We need the outer cover for a bench instrument: top, both sides and the edges of the underside. It comes off for service, is wiped with ethanol, and must be earthed through its fixings.

Datum: x from the middle, y backwards from the front bezel's rear face, z up from the bench.

- The outside runs flush with the bezel: 305 mm wide, z 18.5 to 203, corner radii 6 at the top and 16 at the bottom.
- Two chassis walls stand inside, 301.4 wide and up to z 201.2, at y 0 to 2 and y 384 to 386.
- The chassis floor's underside is at z 20, out to x ±136. It has M3 threads at x ±131, y 34 and 354, reached from below.
- A hinged lid, 70 wide, reaches back to y 74 with rear corners of R14. It must stay free to open.

Quantity: 1,000 a year.

One wrapped sheet does the whole job, without seams on top. I take 1.5 mm aluminium 5052-H32, laser cut, bent four times and powder coated. The metal conducts but the powder coat does not, so the underside is masked 8 mm across round each screw hole, and a toothed lock washer goes under each screw head. The screws then earth the cover.

The inside radii are 4.5 mm at the top and 14.5 mm at the bottom, which gives the bezel's 6 and 16 outside. Each side ends in a return that runs inwards under the chassis floor to x ±125. The large lower bend ends at x 136.5, so the 3.4 mm screw holes at x ±131 lie on flat metal. As both ends are open, the cover slides on from behind.

It starts 0.3 mm behind the bezel and ends at y 388, 2 mm past the rear wall. The notch for the lid is 71.2 mm wide and open to the front, with R14.6 corners, which leaves an even gap of 0.6 mm.

CAD program (CadQuery, mm):

```python
"""Cover. Here y = 0 is the bezel's front face, 26 mm ahead of the brief's datum; x and z are the brief's."""

import cadquery as cq

WIDTH, DEPTH, HEIGHT = 305, 414, 203
SEAM = 26
TOP_R = 6
LOW_R = 16
THIN = 1.5
FIT = 0.3
FOOT_H = 20
BOTTOM = FOOT_H - THIN
RETURN_X = 125
M3 = 3.4
LID_W, LID_Y, LID_R, LID_GAP = 70, (3, 100), 14, 0.6
COVER_SCREWS = [(x, y) for x in (-131, 131) for y in (60, 380)]

# The bent sheet: a rounded tube, open at the front and the back
cover = (
    cq.Workplane("XY", origin=(0, SEAM + FIT, BOTTOM))
    .box(WIDTH, DEPTH - SEAM - FIT, HEIGHT - BOTTOM, centered=(True, False, False))
    .edges("|Y and >Z").fillet(TOP_R)
    .edges("|Y and <Z").fillet(LOW_R)
    .faces("<Y or >Y").shell(-THIN)
)

# The gap between the two returns at the bottom
gap = (
    cq.Workplane("XY", origin=(0, 0, BOTTOM))
    .box(2 * RETURN_X, DEPTH, THIN, centered=(True, False, False))
)

# The opening for the lid
lid_opening = (
    cq.Workplane("XY", origin=(0, 0, HEIGHT - THIN))
    .box(LID_W + 2 * LID_GAP, LID_Y[1] + LID_GAP, THIN, centered=(True, False, False))
    .edges("|Z").fillet(LID_R + LID_GAP)
)

# Screw holes in the returns
screw_holes = (
    cq.Workplane("XY", origin=(0, 0, BOTTOM))
    .pushPoints(COVER_SCREWS)
    .circle(M3 / 2)
    .extrude(THIN)
)

result = cover.cut(gap).cut(lid_opening).cut(screw_holes)
```
